Two of these per machine, 400 a year, pass the push of a descending slide to the sleeve that strips used tips off a pipetting head. Take the top face of the sleeve's flange as datum. The flange is 6 mm thick, with M3 threads right through it, 11.5 mm either side of the axis; a coil spring bears on its underside, so nothing may stick out there. Each rod runs up past the cylinder block, whose side is 8 mm from the axis, and through a 4.5 mm guide hole between 70 and 73 mm. The slide's flat underside must touch both rods when it is 78 mm above the datum, then push them down 5 mm. The full load is 41 N and may fall on one rod. The surroundings are wiped with ethanol.

The rod slides in a plain hole with ethanol in use around it, so it is drawn stainless 304 bar, used at its stock diameter. Only the ends are worked: one is threaded, the other faced to length. Equal lengths matter, because a longer rod would take the load alone and tilt the sleeve.

At 4 mm diameter it has 0.5 mm of play in the guide hole and stands 1.5 mm clear of the cylinder block. Treated as a free-standing column 78 mm tall, it would buckle at about 980 N, against 41 N.

The M3 end is 6 mm long and finishes flush with the flange's underside, clear of the spring. A relief 2.2 mm across and 1.5 mm wide lets the 4 mm shoulder sit flat on the flange. The shoulder carries the push: 41 N on 5.5 mm² is about 7.5 MPa.

The part in FreeCAD (millimetres):

```python
"""Push rod."""

import FreeCAD as App
import Part
from FreeCAD import Vector

THICK_SHEET = 3.04
ROD_RELIEF = (2.2, 1.5)
FLANGE_TOP = 28
ROD_D = 4
ROD_THREAD = 3
ROD_STUD = 6
CYLINDER_TOP = 98
BLOW_OUT = 3
EJECT = 5
SLIDE_Z = CYLINDER_TOP + THICK_SHEET + BLOW_OUT + EJECT


def turned(*outline):
    """A round piece from its (diameter, height) corners."""
    points = [Vector(d / 2, 0, z) for d, z in outline]
    profile = Part.Face(Part.makePolygon(points + points[:1]))
    return profile.revolve(Vector(0, 0, 0), Vector(0, 0, 1), 360)


ROD_L = SLIDE_Z - BLOW_OUT - FLANGE_TOP  # the slide meets the rods at the end of the blow-out

neck, width = ROD_RELIEF

result = turned((0, -ROD_STUD), (neck, -ROD_STUD), (ROD_THREAD, 0.4 - ROD_STUD), (ROD_THREAD, -width), (neck, -width),
                (neck, 0), (ROD_D, 0), (ROD_D, ROD_L), (0, ROD_L))
Part.show(result)
```
